- Shuts a small high-purity gas valve when a button presses it on a plastic seat, and lifts the button again when the handwheel is opened. It also seals the gas from the room.
- Datum: the body's sealing ridge, z = 0, away from the gas positive. The ridge is 23.3 mm across and 0.3 mm wide.
- A bonnet, 24.6 mm across, clamps the part there with 5.8 kN. The body's chamber and the bonnet's relief are open inside 22 mm.
- The seat's edge is 4.4 mm across, at z = 0.1.
- The button is 9 mm across with a 45 mm crown radius. Nothing fastens it to the part. Open, it holds the gas-side face at z = 0.6; to shut, it moves 0.66 mm.
- 10 bar, 15 bar proof; helium leakage at most 1 × 10⁻⁸ mbar l/s.
- 60 a year.

With nothing to pull the button back, the diaphragm has to be its own return spring. It is blanked from hard-rolled 301 spring steel, 0.15 mm thick, domed in a press and electropolished. No hole pierces it, so gas can pass only at the rim.

The free dome is 0.7 mm high over 22 mm. The open button holds it at 0.6 mm, so the two stay in touch. Shutting takes the centre 0.66 mm down, to just 0.06 mm past flat. The stroke is kept below the dome's height, so that the foil isn't pushed far inside out.

Round the dome lies a flat rim 1.3 mm wide. The ridge beds into it with 5,800 / (π × 23.3 × 0.3) = 260 MPa.

The dome's radius is 87 mm, so at proof pressure it is stretched to about 1.5 × 87 / (2 × 0.15) = 435 MPa. Bending when shut is harder on it, at an estimated 900 MPa; its life has to be tested.

The model, in build123d:

```python
"""Valve diaphragm."""

from types import SimpleNamespace as Sizes
from build123d import *

SMALL_TUBE = Sizes(d=6.35, wall=0.9, bend=15)  # 1/4 x 0.035 inch
SMALL_SEAL = Sizes(name="face seal 1/4", tube=SMALL_TUBE, thread=Sizes(d=14.29, p=1.411), bore=4.6, bead=7.85, head=11.4, collar=12.65, core=12.9, neck=8.9, nose=12.2,
                   male=15.7, relief=2.4, male_af=15.88, male_hexagon=7.1, female=12.7, af=19.05, nut=20.6, back_bore=9.1, gasket=(11.9, 5.6),
                   gland=40, port_gland=18, block=11, run=15.5)
SMALL_VALVE = Sizes(seal=SMALL_SEAL, half=29.2, w=27, way=SMALL_SEAL.bore, thread=Sizes(d=26, p=1), neck=24.4, nut=30, rim=24.6, chamber=22, inlet=4.4, seat=9, collar=10,
                    outlet=4, outlet_y=8.25, dome=0.7, button=9, crown=45, guide=10.2, bonnet=40.5, turn=315)
VALVE = Sizes(top=11.5, thread_from=13.5, land=20, floor=18.5, past=1, port_floor=16, edge=2, foil=0.15, preload=0.1, vent_z=22.8)
size = SMALL_VALVE

edge, rim = size.chamber / 2, size.rim / 2
with BuildPart() as diaphragm:
    with BuildSketch(Plane.XZ):
        with BuildLine():
            for z in (0, VALVE.foil):
                TangentArc((0, z + size.dome), (edge, z), tangent=(1, 0))
            Line((0, size.dome), (0, size.dome + VALVE.foil))
            Polyline((edge, 0), (rim, 0), (rim, VALVE.foil), (edge, VALVE.foil))
        make_face()
    revolve()

result = diaphragm.part
```
